An axle joins a toy robot's arm to its chest and must take a straight pull of 70 N in any direction. Along the shoulder axis, inward from the point where the arm hangs, it meets the arm's eye, which turns within 7.2 mm; a two-part housing that must turn with it, with a wall from 9 to 10.8 mm, a 12.1 mm hole and two ribs 12.6 mm apart inside that wall; chest bearings of 12.25 mm bore at 11.7 to 13.3 and 15.4 to 16.7 mm; a crank of 8.25 mm bore from 18.3 to 20.7 mm, which rocks with the robot's stride and takes the axle along through the detent, but lets it turn when the arm is turned by hand; and a detent wheel with a 5.15 mm square hole from 20.9 to 23.7 mm, held by a 2.2 mm tapping screw from the inner end. It turns dry, indoors, and 400,000 a year are wanted.

The crank and the detent wheel slide on from the inner end, so the axle steps down that way: 12 mm in the chest, an 8 mm journal for the crank, then a 5 mm square for the detent wheel. All of it draws along one axis in a simple injection mould. Acetal is chosen because two bearings and the crank rub on it without grease.

A flange, 14.4 × 12.4 mm and 1.2 mm thick, lies behind the housing's wall. Its long sides fit between the two ribs, so one feature both holds the arm in and turns it.

The 12 mm section is cored from the flange with a 9 mm hole, which leaves a wall of about 1.5 mm and avoids sink marks in the bearing surface. A downward pull of 70 N acts 12.5 mm from the outer bearing: 875 N·mm over about 116 mm³ gives 8 MPa. The journal is 2.8 mm long for a 2.4 mm crank, so the crank stays free once the screw is tight. The screw's pilot, 1.6 mm across at the inner end and 1.75 at the core, runs right through.

CAD program (CadQuery, mm):

```python
"""Shoulder axle. z (U in the names) runs outward along the shoulder axis from the point where the arm hangs, so the brief's inward distances are negative here."""

import math
import cadquery as cq

SCREW_D = 2.2                                # tapping screw, holds the detent wheel
PILOT = {SCREW_D: 1.75}
LEAD = 0.3                                   # lead-in chamfer
AXLE_D, JOURNAL_D, KEY = 12, 8, 5            # shoulder axle
AXLE_FLANGE = (14.4, 12.4)                   # its long sides key it in the housing
ARM_CRANK_U = -20.7
ARM_CRANK_T = 2.4
DETENT_U, DETENT_W = -23.7, 2.8


def tan(degrees):
    return math.tan(math.radians(degrees))


def peg(h0, h1, d, draft):
    """A round boss or hole, d across at h0 and narrowing down to h1."""
    length = h0 - h1
    return cq.Solid.makeCone(
        d / 2, d / 2 - length * tan(draft), length, cq.Vector(0, 0, h0), cq.Vector(0, 0, -1)
    )


def make_shoulder_axle():
    step, end = ARM_CRANK_U + ARM_CRANK_T + 0.2, DETENT_U + DETENT_W

    flange = (
        cq.Workplane("XY", origin=(0, 0, -8.9))
        .rect(*AXLE_FLANGE)
        .extrude(1.2)
        .edges("|Z")
        .fillet(3)
    )
    journal = (
        cq.Workplane("XY", origin=(0, 0, end))
        .circle(JOURNAL_D / 2)
        .extrude(step - end)
        .faces("<Z")
        .edges()
        .chamfer(LEAD)
    )

    # square key with blended corners
    k = KEY / 2
    b = k - 0.6
    key = (
        cq.Workplane("XY", origin=(0, 0, DETENT_U))
        .moveTo(b, -k)
        .bezier([(k, -k), (k, -b)], includeCurrent=True)
        .lineTo(k, b)
        .bezier([(k, k), (b, k)], includeCurrent=True)
        .lineTo(-b, k)
        .bezier([(-k, k), (-k, b)], includeCurrent=True)
        .lineTo(-k, -b)
        .bezier([(-k, -k), (-b, -k)], includeCurrent=True)
        .close()
        .extrude(DETENT_W)
    )

    return (
        flange
        .union(peg(-8.9, step, AXLE_D, 0.55))
        .union(journal)
        .union(key)
        .cut(peg(-7, step + 1.6, AXLE_D - 3, 1))
        .cut(peg(step + 2, DETENT_U - 1, PILOT[SCREW_D], 0.55))
    )


result = make_shoulder_axle()
```
